Cables pass through the hollow input shaft of a reducer in two joints of a robot arm, and the shaft would chafe them. Please design the liner that stands still while the shaft turns round it at up to 1000 rpm.

Take z = 0 at the reducer's flange seat, positive toward its output. The shaft's bore is 36 mm, from z = -28 to 47. The output's spigot ends at z = 48. Beyond it the link on the output has a pocket of 52 mm diameter with its floor at z = 51.2, and the liner must be located there. At the other end a wall stands at z = -36, and a belt 4 mm thick must pass flat between it and the liner. Up to seven cable bundles of 5 to 7 mm go through, and a connector half 13.5 mm over its corners. Dry, indoors. Two per arm, 200 a year.

The liner must miss a spinning shaft, so it is centred by the link's pocket alone. Acetal suits: it slides well against cable sleeving and turns cleanly from bar.

The tube is 35 mm outside, 0.5 mm clear of the shaft all round. A 1.5 mm wall leaves a 32 mm bore, ample for the bundles and the connector. A flange 3 mm thick and 52.08 mm across presses into the pocket. Between the spigot's end and the pocket's floor there is 3.2 mm, so the reducer traps the flange even if the press loosens.

The tube runs to z = -30, which is 2 mm past the shaft's end, so no cable touches that edge. It leaves 6 mm to the wall for the 4 mm belt. Both mouths have a 1 mm chamfer where cables bend over them.

CAD program (CadQuery, mm):

```python
"""Cable sleeve."""

import cadquery as cq

SLIP = 0.04

# The gear's flange seat is at z = 0 and the output points to +z.
OUTPUT_FACE = 44        # z of the output's face
SPIGOT_LENGTH = 4
SHAFT_BORE = 36
SHAFT_BEHIND = 28       # length behind the seat

SLEEVE_FLANGE, SLEEVE_GAP, SLEEVE_WALL, SLEEVE_OUT = 3, 0.5, 1.5, 2
SEAT_DIAMETER = SHAFT_BORE + 16     # the seat that centres the sleeve
CHAMFER = 1


def cable_sleeve():
    """The tube that keeps the harness off a gear's hollow input shaft; its flange lies behind the spigot."""
    r = SHAFT_BORE / 2 - SLEEVE_GAP
    top = OUTPUT_FACE + SPIGOT_LENGTH
    end = -SHAFT_BEHIND - SLEEVE_OUT
    rim = SEAT_DIAMETER / 2 + SLIP
    return (
        cq.Workplane("XZ")
        .polyline([
            (r - SLEEVE_WALL, end),
            (r, end),
            (r, top),
            (rim, top),
            (rim, top + SLEEVE_FLANGE),
            (r - SLEEVE_WALL, top + SLEEVE_FLANGE),
        ])
        .close()
        .revolve(360, (0, 0), (0, 1))
        .faces(">Z").edges().chamfer(CHAMFER)
        .faces("<Z").edges(cq.selectors.RadiusNthSelector(0)).chamfer(CHAMFER)
    )


result = cable_sleeve()
```
